Each of the six joints in a prosthetic hand is driven by a worm like this, so 720 are needed a year. It turns a bronze wheel of 20 teeth, module 0.7 and 20° pressure angle, whose axis is 11.2 mm away. The wheel's teeth are 0.25 mm thicker than standard. Along the worm, from the wheel's centre plane, a 5 mm bronze bush lies 9.1 to 10.6 mm toward the motor. A thrust bearing of 5 × 10 × 4 mm sits on that bush. A second 5 mm bush lies from 3.8 to 6 mm on the other side. The motor's D shaft, 3 mm with its flat at 2.5 mm, ends 3 mm short of the centre plane and turns at up to 390 rpm. The wheel must not drive the worm back when current is off, with greased friction taken as 0.085. Thrust reaches 211 N in use and 560 N in an overload.

Holding without current sets the diameter. One start of module 0.7 on 8.4 mm has a lead angle of 4.76° and locks from a friction of tan 4.76° × cos 20° = 0.078, just under the 0.085 given. On 7 mm it would need 0.094 and could run back.

I turn it from 420 stainless, harden it and grind both journals to 4.98 mm. The thread is cut 0.25 mm thinner to make room for the wheel's thicker teeth. Hardened steel can spare that, and bronze cannot.

A shoulder 5.1 mm from the centre plane sits on the thrust bearing. The other shoulder leaves 0.1 mm of end play at the outer bush.

The D bore is broached right through, 0.1 mm larger than the shaft. The motor then gives torque only, and the journals alone place the worm. Round this bore the journals keep a wall of 0.94 mm.

CAD program (build123d, mm):

```python
"""Worm."""

import math
from build123d import *

MODULE = 0.7
PRESSURE = 20
BACKLASH = 0.04
TOOTH_GAIN = 0.25  # the bronze teeth are so much thicker than usual, and the hardened thread so much thinner
WORM_D = 12 * MODULE  # pitch diameter; the lead angle of 4.8 degrees holds a grip without current
LEAD = math.pi * MODULE
WORM_TIP, WORM_ROOT = WORM_D + 2 * MODULE, WORM_D - 2.5 * MODULE
WORM_HUB, THREAD_HALF, JOURNAL, JOURNAL_PLAY, END_PLAY = 6.5, 3.6, 5, 0.02, 0.1
BLOCK_TOP = 4.8
FLOOR = -10.6
BRIDGE_T = 1.2
BRIDGE_PILOT = 1
THRUST_H = 4
WASHER_T = 1.5
FIT = 0.2
SMALL_LEAD_IN = 0.15
SHAFT_D = 3
SHAFT_FLAT = 2.5
SHAFT_PLAY = 0.1  # the shaft floats in the worm and gives it torque only


def upward(sketch, z0, z1, mode=Mode.ADD):
    extrude(Plane.XY.offset(z0) * sketch, amount=z1 - z0, dir=(0, 0, 1), mode=mode)


def outline(*corners):
    """A polygon; a corner (u, v, r) is rounded."""
    turning = sum(a[0] * b[1] - a[1] * b[0] for a, b in zip(corners, corners[1:] + corners[:1]))
    with BuildSketch() as sketch:
        Polygon(*[c[:2] for c in (corners if turning > 0 else corners[::-1])], align=None)
        for corner in corners:
            if len(corner) > 2:
                fillet(sketch.vertices().sort_by_distance((*corner[:2], 0))[0], corner[2])
    return sketch.sketch


def turned(*corners):
    """Revolves a profile of (radius, z) about Z."""
    revolve(Plane.XZ * outline(*corners), Axis.Z)


THRUST_Z, WORM_TOP = FLOOR + WASHER_T, BLOCK_TOP + BRIDGE_T
WORM_FOOT, WORM_COLLAR, WORM_SHOULDER, JOURNAL_D = FLOOR + FIT, THRUST_Z + THRUST_H, BLOCK_TOP - BRIDGE_PILOT - END_PLAY, JOURNAL - JOURNAL_PLAY
GROOVE_TIP = LEAD / 2 - 2.5 * MODULE * math.tan(math.radians(PRESSURE)) + BACKLASH + TOOTH_GAIN
WORM_SIDE = [(d / 2, z) for d, z in ((JOURNAL_D - 2 * SMALL_LEAD_IN, WORM_TOP), (JOURNAL_D, WORM_TOP - SMALL_LEAD_IN), (JOURNAL_D, WORM_SHOULDER), (WORM_HUB, WORM_SHOULDER), (WORM_HUB, THREAD_HALF),
                                     (WORM_TIP, THREAD_HALF - MODULE), (WORM_TIP, MODULE - THREAD_HALF), (WORM_HUB, -THREAD_HALF), (WORM_HUB, WORM_COLLAR), (JOURNAL_D, WORM_COLLAR),
                                     (JOURNAL_D, WORM_FOOT + SMALL_LEAD_IN), (JOURNAL_D - 2 * SMALL_LEAD_IN, WORM_FOOT))]


def shaft_hole():
    """For the N20's D shaft, with its flat to +Y."""
    with BuildSketch() as sketch:
        Circle((SHAFT_D + SHAFT_PLAY) / 2)
        with Locations((0, SHAFT_FLAT + (SHAFT_PLAY - SHAFT_D) / 2)):
            Rectangle(2 * SHAFT_D, SHAFT_D, align=(Align.CENTER, Align.MIN), mode=Mode.SUBTRACT)
    return sketch.sketch


tip, root = WORM_TIP / 2, WORM_ROOT / 2
mouth = GROOVE_TIP / 2 + (tip + 0.2 - root) * math.tan(math.radians(PRESSURE))
first = -2.75 * LEAD  # one right-hand start, whose groove faces the wheel at z = 0
with BuildPart() as groove:
    with BuildLine() as path:
        Helix(LEAD, LEAD, root, center=(0, 0, first))
    with BuildSketch(Plane.XZ):
        Polygon((root, first - GROOVE_TIP / 2), (tip + 0.2, first - mouth), (tip + 0.2, first + mouth), (root, first + GROOVE_TIP / 2), align=None)
    sweep(path=path.line, is_frenet=True)
with BuildPart() as part:
    turned((0, WORM_TOP), *WORM_SIDE, (0, WORM_FOOT))
    for turn in range(5):
        add(groove.part.moved(Pos(0, 0, turn * LEAD)), mode=Mode.SUBTRACT)
    upward(shaft_hole(), WORM_FOOT, WORM_TOP, Mode.SUBTRACT)

result = part.part
```
